- Upright for the upper half of a machine cabinet. Twelve per machine, 480 a year.
- It stands between two horizontal rails whose facing sides are 1,100 mm apart. The rails are 40 mm wide, and the post must lie flush with them.
- Each rail has a T-slot along the middle of that side: mouth 8.2 mm, lips 4.3 mm thick, 20 mm wide behind them.
- Panels, hinges, latches and cross beams meet the post on the centre lines of its sides, at heights that differ from post to post.
- Worst load: 0.7 kN down from a cross beam on one side, 487 mm above the lower end.
- Doors close 3 mm from its sides, so the end joints may not stick out.
- Indoors, with occasional resin and water.

Attachments come at many heights, so I want a section that takes a screw anywhere: 40 x 40 slotted aluminium extrusion, with an 8.2 mm slot in each side. It is sawn to 1,100 mm and anodised. One piece then serves all twelve places.

Brackets in the corners would foul the doors and panels. Instead, an anchor runs in the 6.8 mm core at each end and hooks behind the rail's slot lips. A barrel in a 12 mm cross hole, 18 mm from the end, draws it tight. The hole is 29 mm deep: past the core, but short of the far side's lips, which stay whole for other fittings.

The beam's 0.7 kN acts 20 mm off the axis and bends the post with only 14 N m, so the load doesn't decide the section. The rails' width does.

The part in FreeCAD (millimetres):

```python
"""Upper post."""

import FreeCAD as App
import Part
from FreeCAD import Vector

BACK = Vector(0, 1, 0)
UP = Vector(0, 0, 1)
BOTH = (-1, 1)
CELL, CORNER_R, CORE_D = 40, 3, 6.8
HALF = CELL / 2
SLOT_W, SLOT_LIP, SLOT_ROOM, SLOT_FLOOR, SLOT_DEPTH = 8.2, 4.3, 20, 12, 12.2
VOID, VOID_AT = 6, 15
BARREL_D, BARREL_AT, BARREL_DEPTH = 12, 18, 29  # cross hole of an anchor connector
UPPER_H = 1100


def profile(length):
    """The 40 x 40 extrusion."""
    knee = SLOT_DEPTH - (SLOT_ROOM - SLOT_FLOOR) / 2
    side = [(SLOT_W / 2, 0), (SLOT_W / 2, SLOT_LIP), (SLOT_ROOM / 2, SLOT_LIP), (SLOT_ROOM / 2, knee), (SLOT_FLOOR / 2, SLOT_DEPTH)]
    outline = side + [(-u, v) for u, v in reversed(side)]
    points = [Vector(u, v - HALF, 0) for u, v in outline]
    slot = Part.Face(Part.makePolygon(points + points[:1])).extrude(UP * length)

    block = Part.makeBox(CELL, CELL, length, Vector(-HALF, -HALF, 0))
    corners = [e for e in block.Edges if abs(e.CenterOfMass.z - length / 2) < 0.001]
    block = block.makeFillet(CORNER_R, corners)

    cuts = [slot.rotated(Vector(0, 0, 0), UP, angle) for angle in (0, 90, 180, 270)]
    cuts.append(Part.makeCylinder(CORE_D / 2, length))
    for sx in BOTH:
        for sy in BOTH:
            corner = Vector(sx * VOID_AT - VOID / 2, sy * VOID_AT - VOID / 2, 0)
            cuts.append(Part.makeBox(VOID, VOID, length, corner))
    return block.cut(cuts)


def barrel_holes(length):
    return [
        Part.makeCylinder(BARREL_D / 2, BARREL_DEPTH, Vector(0, HALF - BARREL_DEPTH, z), BACK)
        for z in (BARREL_AT, length - BARREL_AT)
    ]


bar = profile(UPPER_H)
bar = bar.cut(barrel_holes(UPPER_H))

result = bar.removeSplitter()
Part.show(result)
```
